- Street-side cover plate round a front door's lock cylinder.
- Datum: the cylinder's barrel axis and the door's outer face.
- Cylinder profile: 17 mm barrel, 10 mm web, 33 mm high overall. It stands 6 mm out from the door.
- The cut-out in the wood is 18 mm wide and runs from 9 above the axis to 35 below. The plate must hide it.
- An M4 screw comes from indoors, 30 mm below the axis, and ends 2 mm short of the door's outer face, inside the cut-out.
- No fixing may show or be reachable outside, and the edge should give a tool little to grip.
- Rain, hands and keys.
- One a door, 150 a year.

The screw stops 2 mm inside the door, so the plate has to reach back to meet it. A boss 8 mm across and 8 long on its rear enters the cut-out and gives the M4 thread 6 mm of hold. The tapping hole is 10 mm deep and ends 2 mm below the plate's face, so nothing shows outside.

I mill it from free-cutting brass, which taps cleanly and doesn't rust. The plate is a round-ended shape, 30 × 50 mm and 4 thick, set 10.5 mm below the axis. It covers the cut-out by 6 mm at the sides but by only 0.5 at the bottom, so the cut-out must be drilled to a jig.

The front edge is rounded to 2 mm, against prying. The opening follows the cylinder's profile with 0.2 mm of play, and the cylinder stands 2 mm proud of the plate.

CAD program (OpenSCAD, mm):

```openscad
// Outer escutcheon. A blind M4 boss on its back takes the screw from inside.

$fn = 96;
eps = 0.01;

FIT = 0.2; // play round the lock cylinder
EURO_D = 17;
EURO_WEB = 10;
EURO_H = 33;
SHIELD_W = 30;
SHIELD_L = 50;
SHIELD_T = 4;
SHIELD_Z = -10.5;
SHIELD_R = 2;
SHIELD_SCREW = [4, 50];
SHIELD_SCREW_Z = -30;
BOSS_D = 8;
BOSS_H = 8;
BOSS_BORE = 10;
BOSS_THREAD = 8;
PILOT_D = 3.3;

module euro_cutter(height, play = 0) {
    drop = EURO_H - (EURO_D + EURO_WEB) / 2;
    web_width = EURO_WEB + 2 * play;
    linear_extrude(height) {
        circle(r = EURO_D / 2 + play);
        hull()
            for (y = [0, -drop])
                translate([0, y]) circle(d = web_width);
    }
}

// disc with its top edge rounded
module shield_end() {
    r = SHIELD_W / 2;
    rotate_extrude()
        polygon(concat(
            [[0, 0], [r, 0]],
            [for (a = [0:3.75:90])
                [r - SHIELD_R + SHIELD_R * cos(a), SHIELD_T - SHIELD_R + SHIELD_R * sin(a)]],
            [[0, SHIELD_T]]
        ));
}

module escutcheon() {
    difference() {
        hull()
            for (side = [-1, 1])
                translate([0, SHIELD_Z + side * (SHIELD_L - SHIELD_W) / 2, 0])
                    shield_end();
        translate([0, 0, -eps]) euro_cutter(SHIELD_T + 2 * eps, FIT);
    }
}

difference() {
    union() {
        escutcheon();
        translate([0, SHIELD_SCREW_Z, -BOSS_H])
            cylinder(d = BOSS_D, h = BOSS_H + eps);
    }
    translate([0, SHIELD_SCREW_Z, -BOSS_H - eps]) {
        cylinder(d = SHIELD_SCREW[0], h = BOSS_THREAD + eps);
        cylinder(d = PILOT_D, h = BOSS_BORE + eps);
    }
}
```
